Three identical spacers hold a mobile robot's two chassis walls 266 mm apart and square, which makes 600 a year. At each end an M6 × 20 screw comes through the 10 mm wall on the spacer's centre line, and a 3 mm dowel stands 6 mm out of the wall, 6 mm rearward and 6 mm above that screw. Two of the spacers also carry a 3 mm thick tray with a 19 kg battery on their top faces, held by M3 × 10 countersunk screws 100 mm to either side of mid-length; the screws must not come out underneath, where cables run.

The battery hardly loads this piece. Two bars share 186 N, and 93 × 266 / 8 = 3.1 N m on a 20 mm square section gives about 2 MPa. The end joints set the size instead. With the dowel 6 mm off centre, a 20 mm square leaves 2.4 mm of metal outside its hole; a 16 mm square would leave less than half a millimetre.

I saw it from 6061-T6 square bar to 266 mm, so the saw cuts set the walls' distance. Each end has an M6 thread 13 mm deep for the 10 mm of screw that arrives. Beside it is a 3.1 mm hole, 8 mm deep, which slips over the dowel and stops the bar from turning while the screw is tightened.

The M3 holes are blind, 9 mm deep for 7 mm of screw. All three bars get them, so there is only one piece to stock.

The model, in FreeCAD:

```python
"""Cross bar."""

import FreeCAD as App
import Part
from FreeCAD import Vector

DOWEL_D, DOWEL_L, DOWEL_PLAY = 3, 16, 0.1  # ISO 2338
CHEEK_Y = 133
EDGE_THREAD = 13
BAR = 20
BAR_DOWEL = 6
TRAY_SCREW_Y = 100

bar = Part.makeBox(BAR, 2 * CHEEK_Y, BAR, Vector(-BAR / 2, -CHEEK_Y, -BAR / 2))

bores = []
for s in (-1, 1):
    inward = Vector(0, -s, 0)
    bores.append(Part.makeCylinder(6 / 2, EDGE_THREAD, Vector(0, s * CHEEK_Y, 0), inward))
    bores.append(Part.makeCylinder((DOWEL_D + DOWEL_PLAY) / 2, DOWEL_L / 2,
                                   Vector(BAR_DOWEL, s * CHEEK_Y, BAR_DOWEL), inward))
    bores.append(Part.makeCylinder(3 / 2, BAR / 2 - 1, Vector(0, s * TRAY_SCREW_Y, 1)))

result = bar.cut(bores)
Part.show(result)
```
